- The upright shaft that joins a drone's reduction gear, below, to its propeller, above. Heights are from the underside of the lower bearing.
- Bearings: two bronze bushings of 1.5 mm bore, at 0 to 2 mm and 11 to 13 mm. The shaft is passed up through both with its gear already on.
- Gear: blind bore of 1.57 mm, floor at -4.0, mouth at -0.2.
- Propeller adapter: blind bore of 1.37 mm, mouth at 19.5, floor at 24.3.
- A loose sleeve of 1.6 mm bore lies under the adapter.
- 5.4 mN m, 0.43 N of thrust, up to 4,900 rpm. Blades at 31.5 mm take occasional side knocks.
- Dust, damp grass. 400,000 a year.

The two bores' floors fix the length at 28.3 mm, and the order of assembly fixes the steps: everything above the gear must pass a 1.5 mm bushing. The lower end is 1.6 mm wire, the running length is ground to 1.47 mm, and the top is 1.4 mm.

Both ends are cross-knurled, each 0.03 mm over its bore, so the plastic grips them against the torque. They are chamfered 0.2 mm to start the press.

A knock at blade height bends the shaft most at the upper bushing. One newton there gives 18.5 N mm / 0.31 mm³ = 59 MPa, so about 6 N would leave a soft shaft, yielding near 350 MPa, bent. Stainless 420 resists damp and hardens to 50 HRC, which also suits the journal. Cold extrusion through a die narrows the wire above the gear and wastes almost nothing, which counts at 400,000 a year; only the journal is ground.

The model, in FreeCAD:

```python
"""Rotor shaft. Cross-knurled at both ends, hardened, and ground between them.

Height 0 here is 3 mm above the underside of the lower bearing."""

import FreeCAD as App
import Part
from FreeCAD import Vector

DECK_Z = -3
COLLAR_Z = -7
SHAFT_D, SHAFT_L, JOURNAL_D, SHAFT_TOP_D = 1.6, 28.3, 1.47, 1.4  # the top end passes through the bushings
END_PLAY = 0.2
ADAPTER_Z = 16.5


def rod(d, low, high):
    """A straight pin or seat between two heights."""
    return Part.makeCylinder(d / 2, high - low, Vector(0, 0, low))


shaft = rod(SHAFT_D, COLLAR_Z, DECK_Z - END_PLAY).multiFuse([
    rod(JOURNAL_D, DECK_Z - END_PLAY, ADAPTER_Z),
    rod(SHAFT_TOP_D, ADAPTER_Z, COLLAR_Z + SHAFT_L),
]).removeSplitter()
ends = [e for e in shaft.Edges
        if min(abs(e.CenterOfMass.z - z) for z in (COLLAR_Z, COLLAR_Z + SHAFT_L)) < 1e-4]
shaft = shaft.makeChamfer(0.2, ends)

result = shaft
Part.show(result)
```
